Between a slit collet and a pusher propeller sits a ring that must do two things when the nut is tightened: close the collet on the motor's shaft and drive the propeller by its face. The collet's cone starts 1 mm from its motor end at 11.4 mm and narrows to 8.4 mm at 11 mm; its 8 mm stud ends at 34 mm. The hub is 20 mm across and 11 mm thick, washers take 2.5 mm, and the nut wants at least 8 mm of thread. Torque peaks at 0.5 N m, thrust is 20 N toward the motor, and 3,000 rings go out each year.

The stud leaves 34 − 11 − 2.5 − 8 = 12.5 mm for the ring and the gap ahead of it. I make the ring 9 mm long and let it seat 3 mm from the collet's motor end, so it can still move up the cone as it tightens.

Its bore matches the collet: 10.8 mm at the front, 8.4 mm at 8 mm deep, then straight. Thrust pushes the ring toward the wide end of the cone, so flying tightens the grip.

The rear face is 20 mm across, like the hub, so the plastic is pressed over nearly its whole face. At a mean radius of 7 mm and a friction of 0.2, 0.5 N m needs about 350 N of clamping.

It is turned from 6061-T6 bar, which is strong enough for a closed ring. Bore and outside are cut in one chucking, so they run true. The front is bevelled by 3 mm over 5 mm of length to save weight, and still leaves 1.6 mm of wall.

The part in FreeCAD (millimetres):

```python
"""Drive ring. Its cone closes the collet; its face drives the propeller.
z runs aft from the ring's front, which seats 3 mm from the collet's motor end."""

import FreeCAD as App
import Part
from FreeCAD import Vector

COLLET_HEAD = 11.4
COLLET_NECK = 8.4
COLLET_LAND = 1
COLLET_TAPER = 10
DRIVE_D, DRIVE_Z, DRIVE_L, DRIVE_CONE, DRIVE_EDGE = 20, 3, 9, (3, 5), 0.4


def collet_d(z):  # here z runs from the collet's motor end
    return COLLET_HEAD - (COLLET_HEAD - COLLET_NECK) * (z - COLLET_LAND) / COLLET_TAPER


r, neck = DRIVE_D / 2, COLLET_LAND + COLLET_TAPER - DRIVE_Z
points = [(collet_d(DRIVE_Z) / 2, 0), (r - DRIVE_CONE[0], 0), (r, DRIVE_CONE[1]), (r, DRIVE_L - DRIVE_EDGE), (r - DRIVE_EDGE, DRIVE_L),
          (COLLET_NECK / 2, DRIVE_L), (COLLET_NECK / 2, neck)]
profile = Part.makePolygon([Vector(x, 0, z) for x, z in points + points[:1]])
ring = Part.Face(profile).revolve(Vector(0, 0, 0), Vector(0, 0, 1), 360)

result = ring
Part.show(result)
```
